- Holds a thermal imaging module beside a drone's main camera, both looking forward.
- Datum: the tilt axis where it leaves the camera cradle's outer face; x outward, y rearward, z up.
- The cradle is 2 mm sheet with an 8 mm hole on the axis and two M2 threads at y ±3.5, z −12. A key reaches them only from outside.
- Module: body 14 mm square and 20.4 mm long, with a lens ring 17 mm across and 8 mm long in front; 12 g. Its plug goes in from behind.
- The cradle tilts from 90° down to 30° up and rolls 45° each way near the ground, so keep everything within 25 mm of the cradle's face.
- It is in plain view, gets knocked and flies in drizzle.
- 100 a year.

The load is 12 g, so access and alignment shape this part. It is printed in PA12 and painted to match the aircraft.

The body is a 17 mm square sleeve, 22 mm long, as wide as the module's lens ring. Its 14.5 mm cavity is open in front, so the module slides in with 0.25 mm a side and is glued. A 1.6 mm rear wall stops it, and an 8 mm hole there lets the plug through.

That 8 mm hole faces the sky when the cradle tilts 90° down, and left open round the plug it would let drizzle into the module's socket. So once the plug is in, the whole hole is filled round plug and lead with neutral-cure silicone, down to the module's back. It gives off no acid that would corrode the contacts, and can be peeled out to change the lead.

A foot 3 mm thick stands between sleeve and cradle and reaches down to z −15.5, below the sleeve. Its two 2.4 mm holes are there, so a key gets at the M2 screws from outside past the sleeve. A spigot 7.5 mm across and 1.8 mm long enters the cradle's 8 mm hole. It places the housing and stays within the sheet's thickness.

The sleeve's outer face is 20 mm from the cradle, inside the 25 mm. Its outer long edges are rounded by 2 mm against knocks.

CAD program (CadQuery, mm):

```python
"""Thermal housing. The origin lies on the tilt axis, 11.5 mm outside the cradle's outer face; x points inward, toward the cradle, y rearward and z up."""

import cadquery as cq

LEAD_IN = 0.5
CLEAR_M2 = 2.4
FINE_LEAD_IN = 0.3
SHELL = 1.6
ARM_T = 2
ARM_BORE = 8
ARM_LOOM = 8
CRADLE_DROP = 16
THERMAL_W, THERMAL_L, THERMAL_CORE, THERMAL_Y, THERMAL_RISE, THERMAL_FOOT, THERMAL_SCREWS = 17, 22, 14, 4, 2, 3, ((-3.5, -12), (3.5, -12))


housing = (
    cq.Workplane(origin=(0, THERMAL_Y, THERMAL_RISE))
    .box(THERMAL_W, THERMAL_L, THERMAL_W)
    .edges("|Y and <X")
    .fillet(2)
    .faces(">Y")
    .edges()
    .chamfer(1)
)

foot = (  # its foot on the cradle
    cq.Workplane(origin=(THERMAL_W / 2, 0, LEAD_IN - CRADLE_DROP))
    .box(THERMAL_FOOT, THERMAL_CORE - 1, 2 * CRADLE_DROP - 9, centered=(False, True, False))
    .edges("|X")
    .fillet(3)
)
screws = (
    cq.Workplane("YZ", origin=(THERMAL_W / 2, 0, 0))
    .pushPoints(THERMAL_SCREWS)
    .circle(CLEAR_M2 / 2)
    .extrude(THERMAL_FOOT)
)

spigot = (  # the spigot locates it
    cq.Workplane("YZ", origin=(THERMAL_W / 2 + THERMAL_FOOT, 0, 0))
    .circle(ARM_BORE / 2 - 0.25)
    .extrude(ARM_T - 0.2)
    .faces(">X")
    .edges()
    .chamfer(FINE_LEAD_IN)
)

core = cq.Workplane(origin=(0, THERMAL_Y - SHELL, THERMAL_RISE)).box(
    THERMAL_CORE + 0.5, THERMAL_L, THERMAL_CORE + 0.5
)

loom = (  # the module's plug goes in from behind, then silicone fills the hole round it
    cq.Workplane("XZ", origin=(0, THERMAL_Y, THERMAL_RISE))
    .circle(ARM_LOOM / 2)
    .extrude(-THERMAL_L)
)

result = housing.union(foot.cut(screws)).union(spigot).cut(core).cut(loom)
```
